In a robot's wrist, a belt pulley drives the wave generator of a strain wave reducer. Design the shaft between them. Positions run from its inner end.

- 0 to 5 mm: pilot bearing, 5 × 11 × 5, in a part that turns slowly. It must take no end load.
- 24 to 35 mm: wave generator, 8 mm bore, with a 2.5 mm cross pin at 32.5.
- 35.5 to 41.5 mm: ball bearing, 8 × 19 × 6, the one that locates the shaft.
- 41.7 to 44.7 mm: lip seal for 8 mm, with grease on the inner side.
- 45.5 to 52.5 mm: pulley, 8 mm bore, for a 3 mm wide key 8 mm long.

The reducer, 80 to 1, gives 43 N m at most. Speed is up to 5,700 rpm, reversing. The pulley has to come off without opening the reducer. 3,000 a year.

The torque is small: with the reducer at about 75 % efficiency, 43 / (80 × 0.75) = 0.72 N m. Bearings and bores set the sizes, and an 8 mm shaft 54 mm long fits them all. The weakest section under torque is at the cross hole, which takes more than the keyway, 1.8 mm deep. It keeps π × 8³/16 − 2.5 × 8²/6 = 74 mm³, and the stress is 720 / 74 = 10 MPa. Even four times that at the hole's edge is little for C45.

The inner end steps down through 6.5 mm to a tip of 4.993 mm. That is a sliding fit in the pilot bearing, so that the tip can float. The step to 6.5 mm stands at 5.5 mm, which leaves 0.5 mm free. At 5 mm it would be right against the bearing's inner ring, and a push inwards would go through its balls.

From 8 mm outwards the diameter is constant at 8.007 mm. Bearing, seal and pulley go on from the outer end, and the pulley comes off the same way. This length is plunge ground after turning, as the lip runs on it at 5,700 rpm and the bearing is pressed on it. Plain C45, at about 200 HB, is too soft under the lip, which wants at least 45 HRC and would wear a groove and leak. Its track, from 41.5 to 45 mm, is therefore induction hardened to at least 50 HRC before grinding. The cross hole and a closed keyway, centred at 49 mm, are milled between hardening and grinding. The keyway begins at 45 mm, right at the hardened track, and if it were cut first, its end could crack in the quench. So it takes a carbide cutter.

The model, in FreeCAD:

```python
"""Bend shaft."""

import FreeCAD as App
import Part
from FreeCAD import Vector


SNUG = 0.0035
LEAD_IN = 0.5
SHAFT_R = 4
# The first step stands 0.5 clear of the pilot bearing, which takes no end load. The seal's track, from 41.5 to 45, is induction hardened before milling and grinding.
BEND_SHAFT = [
    (0, 0),
    (2.5 - SNUG - 0.3, 0),
    (2.5 - SNUG, 0.3),
    (2.5 - SNUG, 5.5),
    (3.25, 5.5),
    (3.25, 8),
    (SHAFT_R + SNUG, 8),
    (SHAFT_R + SNUG, 54 - LEAD_IN),
    (SHAFT_R + SNUG - LEAD_IN, 54),
    (0, 54),
]
BEND_SHAFT_PIN = 32.5
PULLEY_KEY, PULLEY_KEY_LONG, PULLEY_KEY_TOP = 3, 8, 5.2
BEND_KEYWAY = Vector(PULLEY_KEY_TOP - PULLEY_KEY, 0, 49)
PIN = 2.5


def spun(profile):
    """A profile (radius, height) revolved about the Z axis."""
    points = [Vector(r, 0, z) for r, z in profile]
    face = Part.Face(Part.makePolygon(points + points[:1]))
    return face.revolve(Vector(0, 0, 0), Vector(0, 0, 1), 360)


def slot(center, length, width, depth):
    """A round-ended slot along Z, extruded from center towards +X."""
    r = width / 2
    h = length / 2 - r
    a = center + Vector(0, -r, -h)
    b = center + Vector(0, r, -h)
    c = center + Vector(0, r, h)
    d = center + Vector(0, -r, h)
    wire = Part.Wire([
        Part.Arc(a, center + Vector(0, 0, -h - r), b).toShape(),
        Part.LineSegment(b, c).toShape(),
        Part.Arc(c, center + Vector(0, 0, h + r), d).toShape(),
        Part.LineSegment(d, a).toShape(),
    ])
    return Part.Face(wire).extrude(Vector(depth, 0, 0))


def cross_hole(z, diameter=PIN):
    return Part.makeCylinder(diameter / 2, 24, Vector(-12, 0, z), Vector(1, 0, 0))


shaft = spun(BEND_SHAFT)
shaft = shaft.cut(slot(BEND_KEYWAY, PULLEY_KEY_LONG, PULLEY_KEY, PULLEY_KEY))  # DIN 6885 keyway
shaft = shaft.cut(cross_hole(BEND_SHAFT_PIN))

result = shaft
Part.show(result)
```
